Six pins hold an oven's hot chamber against its cooler cabinet front, each through a compression spring, while the chamber grows and shrinks. Please design the pin; 1,800 a year.

Everything stacks up behind a steel bar 6.35 mm thick with an M5 thread right through. The bar's front lies flat on a sheet, so nothing may stand out there. Distances from its rear face:

- chamber collar, up to 250 °C: 2.65 to 10.59 mm, with a 15 mm hole that wanders up to 1.4 mm off the pin's axis; no contact allowed
- mica washer, bore 8.4 mm: to 13.59 mm
- spring, 10 mm inside and 14 mm outside, 16.2 N/mm, 27 mm free: to be held at 20 mm

That gives 7 × 16.2 = 113 N per pin. The fitter has a pocket in the lagging, 28 mm wide and 86 mm deep from the bar, and works from its open side.

The spring's force depends on how far the head stands from the bar, so I make the pin a shoulder screw. Its shoulder is pulled tight on the bar and is 33.59 mm long, the sum of the stack with the spring at 20 mm. The fitter has nothing to adjust. An error of 0.5 mm in the stack changes the force by only 8 N in 113.

The shank is 8 mm. It guides the washer and the spring, and in the collar's 15 mm hole it has 3.5 mm all round, of which the wandering takes 1.4 mm. The 15 mm head covers the 14 mm spring and has a 4 mm hexagon socket for a key.

The M5 thread is 6 mm long and ends 0.35 mm inside the bar. A relief under the shoulder lets it seat squarely; at 3.8 mm diameter the spring's pull is 113 / 11.3 = 10 MPa there. I turn the pin from 303, which cuts freely and leads less heat to the front than plain steel.

The part in FreeCAD (millimetres):

```python
"""Holder pin. Passes the collar without touching it. The spring under its head keeps the collar on the mica rings between it and the cabinet front, however thick these are, and lets it grow."""

import math

import FreeCAD as App
import Part
from FreeCAD import Vector

T = 1.52  # housing, door, racks
T_BAR = 6.35
COARSE = {3: 0.5, 4: 0.7, 5: 0.8, 6: 1, 8: 1.25}  # pitches
COLLAR_T = 7.94
BREAK_T = 3
BREAK_LAYERS = 3
COLLAR_Y = T + BREAK_LAYERS * BREAK_T
NUT_BAR = (580, 19.05, T_BAR)  # behind the front, clear of the hot collar
HOLDER_D, HOLDER_HEAD, HOLDER_THREAD, HOLDER_KEY = 8, (15, 5, 1), (5, 6), (4, 3)  # pins in the nut bars
HOLDER_WASHER = (8.4, 24, 3)
HOLDER_FITTED = 20
HOLDER_L = COLLAR_Y + COLLAR_T + HOLDER_WASHER[2] + HOLDER_FITTED - T - NUT_BAR[2]


def turned(profile):
    """A profile (r, h), revolved about the z axis."""
    points = [Vector(r, 0, h) for r, h in profile]
    face = Part.Face(Part.makePolygon(points + points[:1]))
    return face.revolve(Vector(0, 0, 0), Vector(0, 0, 1), 360)


def hexagon(flats, start, end):
    radius = flats / 2 / math.cos(math.pi / 6)
    points = [Vector(radius * math.cos(i * math.pi / 3), radius * math.sin(i * math.pi / 3), start) for i in range(6)]
    return Part.Face(Part.makePolygon(points + points[:1])).extrude(Vector(0, 0, end - start))


def blind(shape, d, depth, top):
    """Cuts a hole that ends in the drill's point."""
    bottom = top - depth
    hole = Part.makeCylinder(d / 2, depth, Vector(0, 0, bottom))
    point = Part.makeCone(0, d / 2, 0.3 * d, Vector(0, 0, bottom - 0.3 * d))
    return shape.cut(hole).cut(point)


def key_socket(shape, flats, depth, top):
    """Cuts a broached hexagon, with room for the chips under it."""
    shape = blind(shape, flats + 0.1, depth + 0.8, top)
    return shape.cut(hexagon(flats, top - depth, top))


d = HOLDER_D
length = HOLDER_L
head = HOLDER_HEAD
thread = HOLDER_THREAD
key = HOLDER_KEY

(across, high, edge), (size, long) = head, thread
crest, top, relief = size / 2, length + high, -2 * COARSE[size]
root = crest - round(0.7 * COARSE[size], 1)
pin = turned([(0, -long), (root, -long), (crest, crest - root - long), (crest, relief), (root, relief), (root, 0), (d / 2, 0), (d / 2, length), (across / 2, length), (across / 2, top), (0, top)])
pin = pin.makeFillet(edge, [e for e in pin.Edges if abs(e.CenterOfMass.z - top) < 1e-4])
pin = key_socket(pin, *key, top)

result = pin.removeSplitter()
Part.show(result)
```
